Each passive pivot in a robot's legs needs a part that centres a ball bearing on an M3 screw and holds it off the plate that the screw passes through. Measured from that plate's face, the bearing occupies 0.6 to 2.6 mm; its bore is 5 mm, its inner ring is 6.3 mm across, and its outer ring, which turns, begins at 6.4 mm. A washer on the far side must clamp the inner ring, the pivot carries up to 310 N, and at 24 to a robot the yearly need is 7,200.

At 7,200 a year, a small round part with a flange and a bore belongs on a bar lathe, and C360 brass cuts quickly and cleanly there.

The flange is 0.6 mm thick and sets the bearing's distance from the plate. At 6 mm across it backs the inner ring and stays 0.2 mm inside the outer one, so nothing rubs.

The body is 4.97 mm across in a 5 mm bore. It slides in and is bonded, which avoids pressing on so small a bearing. The whole sleeve is 2.5 mm long and ends 0.1 mm inside the bearing. The washer therefore bears on the ring and not on the sleeve, and tightening the screw clamps the ring against the flange. A 3.1 mm bore passes the M3 screw with little slack and leaves a wall of 0.94 mm. A 0.3 mm chamfer leads the sleeve in.

The part in FreeCAD (millimetres):

```python
"""Pivot sleeve."""

import FreeCAD as App
import Part
from FreeCAD import Vector

T = 1.5
LEAD_IN = 0.3  # chamfers
BEARING_W = 2
BEARING_FLANGE_T = 0.6
PLAY = 0.5  # between a link and the plate that it swings on
SLEEVE_D = 4.97
SLEEVE_L, SLEEVE_FLANGE_D, SLEEVE_BORE = 2.5, 6, 3.1  # it ends 0.1 inside the bearing, so that screw and washer clamp the inner ring
SLEEVE_FLANGE_T = PLAY + T + BEARING_FLANGE_T - BEARING_W

# half section in the XZ plane, turned about Z
profile = Part.makePolygon([
    Vector(SLEEVE_BORE / 2, 0, 0),
    Vector(SLEEVE_FLANGE_D / 2, 0, 0),
    Vector(SLEEVE_FLANGE_D / 2, 0, SLEEVE_FLANGE_T),
    Vector(SLEEVE_D / 2, 0, SLEEVE_FLANGE_T),
    Vector(SLEEVE_D / 2, 0, SLEEVE_L - LEAD_IN),
    Vector(SLEEVE_D / 2 - LEAD_IN, 0, SLEEVE_L),
    Vector(SLEEVE_BORE / 2, 0, SLEEVE_L),
    Vector(SLEEVE_BORE / 2, 0, 0),
])
sleeve = Part.Face(profile).revolve(Vector(0, 0, 0), Vector(0, 0, 1), 360)

result = sleeve
Part.show(result)
```
